A slide-in battery needs a thumb latch that catches by itself when the pack goes home, 500 a year. The pack weighs 0.8 kg; a 3 g jolt pulls it aft with 24 N.

Take the lower edge of the body's tail wall as height 0 and its inner face as y = 0, aft positive. The wall is 3 mm thick, and the latch must hook behind it. The latch rides in the pack's end cap, whose top is at height 4 and 1.6 mm thick, with a window 24.6 mm wide and 10.7 mm long starting just aft of the wall. Below, the pack has a pocket 30.8 mm wide that runs aft from y = −5.3, with its floor at −4.5. In that floor, at y = 8.5, a well of 8.2 mm diameter goes down to −18 and holds a coil spring of 4.7 mm outside diameter, pushing up with about 4 N.

The top should end flush with the cap. Outdoor use, −10 to 45 °C.

One moulded ASA piece does the work of button, guide and hook. The button is 24 × 10.4 mm, and a 3 mm wing on each side stops it under the cap's top.

A tongue 14 mm wide and 1.8 mm thick reaches forward under the wall and ends in a barb. The barb stands 1.6 mm above the wall's edge. The latch sinks 2.4 mm before it meets the pocket's floor, so it clears by 0.8 mm. The barb's front slopes at about 35° and cams the latch down as the pack slides in; its rear face is almost upright, so a pull does not open it.

At 24 N the tongue bends under a 2 mm offset: 48 N·mm on 14 × 1.8²/6 = 7.6 mm³ is 6 MPa, plus 1 MPa of tension. A hollow 8 mm stem guides the latch in the well and encloses the spring. Pockets from below keep the button's top and outer walls near 1.8 mm. But the block left between them round the spring's bore is 2.6 mm thick at its thinnest and about 4 mm at its corners, so the top can sink there. Before the mould is cut, the pockets must be widened to follow the stem, 1.8 mm from its bore; with their 1 mm corner radius that leaves about 3.3 mm at the thickest, and a fainter mark.

CAD program (CadQuery, mm):

```python
"""Battery latch. z = 0 is the tongue's underside, at height -2.1 in the brief; y = 0 is the well's axis, at the brief's y = 8.5. z points up, y aft."""

import math
import cadquery as cq

DRAFT = 1.0
FRAME_REAR = 85
CANOPY_H = 50
CANOPY_REAR = FRAME_REAR
ROOF_TAIL = 3
TAIL_H = 4
PACK_PLAY = 0.3
CAP_WALL = 1.6
CAP_GAP = 0.3
BUTTON_W = 24
BUTTON_L = 10.4
LATCH_WALL = 1.8
BARB_H = 1.9
BARB_L = 4
TONGUE_W = 14
WING_W = 3
WING_Y = -1.5
LATCH_Y, LATCH_Z = CANOPY_REAR + CAP_GAP + BUTTON_L / 2, CANOPY_H - PACK_PLAY - LATCH_WALL
STEM_D = 8
STEM_BORE = 5.2
STEM_L = 11


def tan(degrees):
    return math.tan(math.radians(degrees))


def drafted_box(width, length, radius, height, x=0.0, y=0.0):
    """A prism on a rounded rectangle, from its widest face at z = 0 up to height."""
    profile = cq.Sketch().rect(width, length).vertices().fillet(radius)
    return cq.Workplane("XY", origin=(x, y, 0)).placeSketch(profile).extrude(height, taper=DRAFT)


def boss(diameter, z_tip, z_root, draft=0.6):
    """A round post or bore that has its diameter at z_tip."""
    height = abs(z_root - z_tip)
    return cq.Workplane(obj=cq.Solid.makeCone(diameter / 2, diameter / 2 + height * tan(draft), height,
                                              cq.Vector(0, 0, z_tip), cq.Vector(0, 0, z_root - z_tip)))


BUTTON_H = CANOPY_H + TAIL_H - LATCH_Z

barb = CANOPY_REAR - ROOF_TAIL - 0.3 - LATCH_Y

button = drafted_box(BUTTON_W, BUTTON_L, 1, BUTTON_H).faces(">Z").edges().chamfer(0.4)
wings = drafted_box(BUTTON_W + 2 * WING_W, BUTTON_L / 2, 1, BUTTON_H - CAP_WALL - 0.15, y=WING_Y)
tongue = (
    cq.Workplane("YZ")
    .polyline([(barb - BARB_L, 0), (0, 0), (0, LATCH_WALL), (barb, LATCH_WALL), (barb - 0.04, LATCH_WALL + BARB_H), (barb - 0.7, LATCH_WALL + BARB_H),
               (barb - BARB_L, LATCH_WALL - 0.4)])
    .close()
    .extrude(TONGUE_W / 2, both=True)
)

part = (
    button.union(wings)
    .union(tongue)
    .union(boss(STEM_D, 0, -STEM_L, -0.5))
    .cut(boss(STEM_BORE, BUTTON_H - LATCH_WALL, -STEM_L, 0.5))
)
for side in (1, -1):
    part = part.cut(drafted_box(5, BUTTON_L - 2 * LATCH_WALL, 1, BUTTON_H - LATCH_WALL, x=side * (BUTTON_W / 2 - LATCH_WALL - 2.5)))
    part = part.cut(drafted_box(5, BUTTON_L / 2 - 2.8, 0.5, BUTTON_H - CAP_WALL - LATCH_WALL, x=side * (BUTTON_W / 2 + WING_W - 3.9), y=WING_Y))

result = part
```
